- Takes drive from a differential's side gear to a swinging half shaft.
- Datum: the differential's centre; distances run outward along the axis.
- Side gear: 5 mm bore from 0.1 to 7.6, keyed by a hardened 2 × 8 pin at 1.9. The pin is free in the gear, so it must be tight here.
- The opposite output starts 0.1 beyond the centre.
- Bearing lid: 5 mm plain bore, with a 5 × 1 O-ring near its end at 15.
- Half shaft: 9 mm ball centred at 28, 5 mm neck, swinging 22°; driven by a 2 × 12 pin that must be tight here.
- Room: case opening 13.4 diameter up to 16.5, then 7.4 mm radius.
- Torque: 1.45 N m at most.
- Greased, dusty outside; 40 a year.

Stem and cup are turned as one piece from 42CrMo4 bar, since a joint between them would have to carry the full torque at 5 mm diameter. The stem is 4.95 mm, so it turns freely in the lid and seals on the O-ring.

At the side gear the pin passes 1450 / 4.95 = 293 N through each of its two sections, about 93 MPa, easy for a hardened dowel. Both cross holes are 1.99 mm, so the pins press in and stay.

A 9 mm shoulder at 15.1 stops just off the lid and passes the case opening. From 19.8 the part widens to 12 mm, bored 9.2 mm for the ball. The 1.4 mm wall carries the drive pin with about 137 N a side, or 49 MPa of bearing pressure. The lip ends 2.5 mm past the pin, so the 5 mm neck stays clear at 22°.

CAD program (build123d, mm):

```python
"""Output cup."""

import math
from build123d import *

RUNNING = 0.05
EDGE = 0.3  # lead-in chamfer
BEARING_BORE = 5
DRIVE_PIN = 2
PIN_SEAT = DRIVE_PIN - 0.01  # reamed under size, so that the m6 pins are tight
DIFF_BEARING = (11, 15)
SUN_PIN_Z = 1.9
INNER_JOINT = 28
CUP_D, CUP_BORE, CUP_LIP, CUP_FLOOR = 12, 9.2, 2.5, 5.2
SHAFT_D = 9
X = Vector(1, 0, 0)
Z = Vector(0, 0, 1)
CUT = Mode.SUBTRACT
ON_BASE = (Align.CENTER, Align.CENTER, Align.MIN)


def peg(diameter, start, direction, length, mode=Mode.ADD):
    with Locations(Plane(start, z_dir=direction)):
        Cylinder(diameter / 2, length, align=ON_BASE, mode=mode)


def hole(diameter, start, direction, depth):
    peg(diameter, start, direction, depth, CUT)


def seat(diameter, start, direction, depth):
    """A bore with a lead-in chamfer at its mouth."""
    hole(diameter, start, direction, depth)
    with Locations(Plane(start, z_dir=direction)):
        Cone(diameter / 2 + EDGE, diameter / 2, EDGE, align=ON_BASE, mode=CUT)


def stepped(start, *steps, edge=EDGE, bore=False):
    """A turned profile as (diameter, z) from steps of (diameter, end); corners that face an end are chamfered."""
    sign, points, sizes = -1 if bore else 1, [], [d for d, _ in steps]
    for k, (d, end) in enumerate(steps):
        breaks = []
        for others in (sizes[:k], sizes[k + 1:]):
            rise = min([sign * (d - other) / 2 for other in others], default=2 * edge)
            breaks.append(round(min(edge, rise * 0.8, (end - start) / 3), 2) if rise > 0 and d else 0)
        points += [(d - sign * 2 * breaks[0], start), (d, start + breaks[0])] if breaks[0] else [(d, start)]
        points += [(d, end - breaks[1]), (d - sign * 2 * breaks[1], end)] if breaks[1] else [(d, end)]
        start = end
    return points


def turned(outside, inside=None, mode=Mode.ADD):
    """Revolves a profile about z. A third number in a point is the radius of the arc that leads to it."""
    inside = inside or [(0, outside[0][1]), (0, outside[-1][1])]
    loop = [*outside, *reversed(inside), outside[0][:2]]
    with BuildSketch(Plane.XZ) as section:
        with BuildLine():
            for a, b in zip(loop, loop[1:]):
                ends = (a[0] / 2, a[1]), (b[0] / 2, b[1])
                if math.dist(*ends) > 1e-6:
                    RadiusArc(*ends, -b[2]) if len(b) == 3 else Line(*ends)
        make_face()
    revolve(section.sketch, Axis.Z, mode=mode)


def cross_hole(diameter, z, direction=X):
    hole(diameter, Z * z - direction * CUP_D, direction, 2 * CUP_D)


def cup_pin_hole(z):
    """The tight hole for a joint's pin, with a lead-in."""
    seat(PIN_SEAT, (-CUP_D / 2, 0, z), X, CUP_D)


OUTPUT_OUTSIDE = stepped(0.1, (BEARING_BORE - RUNNING, DIFF_BEARING[1] + 0.1), (SHAFT_D, INNER_JOINT - CUP_FLOOR - 3), (CUP_D, INNER_JOINT + CUP_LIP))
OUTPUT_INSIDE = stepped(0.1, (0, INNER_JOINT - CUP_FLOOR), (CUP_BORE, INNER_JOINT + CUP_LIP), bore=True)

with BuildPart() as cup:
    turned(OUTPUT_OUTSIDE, OUTPUT_INSIDE)
    cross_hole(PIN_SEAT, SUN_PIN_Z)
    cup_pin_hole(INNER_JOINT)

result = cup.part
```
